A servo motor stands upright on a bearing block and turns the jack shaft in that block through a coupling. Design the plate between them. It must put the motor in line with the shaft, and must lift off with the motor while the belt below stays tight.

Datum: the shaft's axis and the block's top face.
- Block: 78 × 46 mm, with a 40 mm H7 well bored in line with the bearings, and M3 threads at ±35 and ±16.5 mm.
- Coupling: 19 mm across, its top 5 mm below the face.
- Motor spacer, above the plate: 30 mm across, with a spigot of 15.96 mm, 2 mm long. Four M3 screws on a 22 mm circle come up through it into the motor.
- Motor: 39 mm across, 0.46 kg, up to 0.2 N m.

The block slides up to 2 mm back into an opening 80 mm wide, whose top is 7.5 mm above the face. Yearly need: 150.

Alignment decides this part. Screws in 3.4 mm holes could leave the motor 0.2 mm off the shaft, so a ring under the plate does the centring. It is 39.98 mm across and 2 mm high, and enters the 40 mm well. The 16 mm bore for the spacer's spigot is cut in the same set-up as the ring.

The ring is bored out to 30 mm, which makes room for the heads of the motor's screws under the plate. They reach 13.75 mm from the axis and end 2 mm above the coupling.

The plate is milled from aluminium 6061-T6, 78 × 46 × 5 mm, and anodised. Its own four screws stand outside the motor, where a key reaches them from above. They carry little: 200 N mm / 38.7 mm / 4 = 1.3 N each at peak torque.

The model, in OpenSCAD:

```openscad
// Motor plate.

$fn = 96;

eps = 0.01;
clearance = 3.4;  // M3
small_break = 0.3;
close_fit = 0.02;
stand_w = 78;
stand_d = 46;
motor_plate_t = 5;
motor_plate_break = 0.8;
leg_t = 8;
leg_x = (stand_w - leg_t) / 2;
stand_screw_y = 16.5;
pilot_d = 16;
motor_circle = 22;
well_d = 40;
register_h = 2;
register_bore = 30;
sides = [-1, 1];
diagonals = [45, 135, 225, 315];

module bore(diameter, z0, z1) {
    translate([0, 0, z0])
        cylinder(d = diameter, h = z1 - z0);
}

module plate() {
    hull() {
        linear_extrude(motor_plate_t - motor_plate_break)
            square([stand_w, stand_d], center = true);
        linear_extrude(motor_plate_t)
            square([stand_w - 2 * motor_plate_break, stand_d - 2 * motor_plate_break], center = true);
    }
}

// centres it in the shaft block
module register() {
    d = well_d - close_fit;
    translate([0, 0, -register_h]) {
        cylinder(d1 = d - 2 * small_break, d2 = d, h = small_break);
        translate([0, 0, small_break])
            cylinder(d = d, h = register_h - small_break + eps);
    }
}

module pilot_hole() {
    bore(pilot_d, -eps, motor_plate_t + eps);
    translate([0, 0, motor_plate_t - small_break])
        cylinder(r1 = pilot_d / 2, r2 = pilot_d / 2 + small_break + eps, h = small_break + eps);
}

difference() {
    union() {
        plate();
        register();
    }
    pilot_hole();
    bore(register_bore, -register_h - eps, 0);

    // Motor plate screws
    for (x = sides, y = sides)
        translate([x * leg_x, y * stand_screw_y, 0])
            bore(clearance, -eps, motor_plate_t + eps);

    // Motor screws
    for (a = diagonals)
        rotate([0, 0, a])
            translate([motor_circle / 2, 0, 0])
                bore(clearance, -eps, motor_plate_t + eps);
}
```
